An electronics box has a plastic frame between its metal housing and its cover. Both joints need a seal to IP54 against splashes and oily dust. One shape serves both; with two in each box we need 6,000 a year.

The frame has the same groove in each face: 1.5 mm wide, 1.65 mm deep, its outer edge 1.1 mm inside the outline. From the front edge (x = 0) the outline is 67 mm wide, narrows to 65 at x = −99, steps to 47 and ends in a shallow arc at −117.2. The groove passes inside the four M3 screws at (−2.8, ±23.5) and (−93.8, ±28.5), keeping its edge 2.8 mm from their centres.

The opposing faces are flat and close hard on the frame. One groove faces down at assembly, so the seal must stay in by itself. Fitters will reopen the cover and reuse it.

Splashes, oil and reuse point to nitrile rubber. A closed ring of this outline, with its detours round the screws, is moulded in one piece; cord would need a joint and would spring out of the tight corners.

The section is 1 mm wide and 2 mm high, centred in the groove. It stands 0.35 mm proud, so closing the joint squeezes it by 17 %. It fills 2.0 of the groove's 2.5 mm², which leaves the rubber room to spread while the hard faces meet.

A 1 mm strip would fall out of a 1.5 mm groove that faces down. Round nubs of 1.7 mm, about every 20 mm along the longer runs, grip its walls with 0.2 mm of interference. They are 1.2 mm high and sit at mid-height, clear of both sealing edges. Their edges are chamfered so that they push in.

The mould parts at mid-height, and each ring is pressed from a weighed charge.

The model, in CadQuery:

```python
"""Gasket."""

import math
import cadquery as cq

EDGE = 0.3  # broken edge
CLEAR = {2.5: 2.7, 3: 3.2, 4: 4.3, 6: 6.6}
FLANGE = 67
HALF = FLANGE / 2
DRAFT = 0.5
BOX_L = 117.2
STEP = -99
TAIL_CORNER = -113.5
LEDGE = 24.2
COVER_SCREWS = [(x, j * y) for x, y in ((-2.8, 23.5), (-93.8, 28.5)) for j in (-1, 1)]
GASKET = (1.35, 2.35)
GASKET_H = 2
NUB_D, NUB_H, NUB_PITCH = 1.7, 1.2, 20  # nubs along the gasket, which grip its groove


def tan(degrees):
    return math.tan(math.radians(degrees))


def drafted(x):
    """What the housing's sides have lost to their draft at x."""
    return -x * tan(DRAFT)


TAIL_HALF = LEDGE - drafted(TAIL_CORNER)
TAIL_R = (TAIL_HALF**2 + (BOX_L + TAIL_CORNER) ** 2) / (2 * (BOX_L + TAIL_CORNER))


def plan(inset, radius=0.6):
    """The box seen from above, inset from its outline; the seals' way passes inside the four screws."""
    side = lambda x, half: (x, half - drafted(x) - inset, radius)
    tail = LEDGE - drafted(TAIL_CORNER) - inset
    corner = (-BOX_L + TAIL_R - math.sqrt((TAIL_R - inset) ** 2 - tail**2), tail, radius)
    (front_x, front_y), (rear_x, rear_y) = COVER_SCREWS[1], COVER_SCREWS[3]
    keep, turn = CLEAR[3] / 2 + 0.1 + inset, 1.2 + 0.7 * inset
    half = [
        corner,
        side(STEP + inset, LEDGE),
        (STEP + inset, rear_y - keep, radius),
        (rear_x + keep, rear_y - keep, turn),
        side(rear_x + keep, HALF),
        side(-inset, HALF),
        (-inset, front_y + keep, radius),
        (front_x - keep, front_y + keep, turn),
        (front_x - keep, front_y - keep, turn),
        (-inset, front_y - keep, radius),
    ]
    corners = [(x, -y, r) for x, y, r in half] + half[::-1]
    outline = (
        cq.Workplane("XY")
        .polyline([(x, y) for x, y, _ in corners])
        .threePointArc((-BOX_L + inset, 0), corners[0][:2])
        .wire()
        .val()
    )
    face = cq.Face.makeFromWires(outline)
    for size in (radius, turn):
        points = [(x, y) for x, y, r in corners if r == size]
        face = face.fillet2D(
            size,
            [v for v in face.Vertices() if any(math.hypot(v.X - x, v.Y - y) < 0.01 for x, y in points)],
        )
    return face.outerWire()


middle = plan(sum(GASKET) / 2)
runs = [(edge, round(edge.Length() / NUB_PITCH)) for edge in middle.Edges()]
spots = [edge.positionAt((k + 0.5) / count) for edge, count in runs for k in range(count)]
nubs = (
    cq.Workplane("XY", origin=(0, 0, (GASKET_H - NUB_H) / 2))
    .pushPoints([(p.x, p.y) for p in spots])
    .circle(NUB_D / 2)
    .extrude(NUB_H)
    .edges("%CIRCLE")
    .chamfer(EDGE)
)
gasket = (
    cq.Workplane("XY")
    .newObject([plan(inset) for inset in GASKET])
    .toPending()
    .extrude(GASKET_H)
    .union(nubs)
)

result = gasket
```
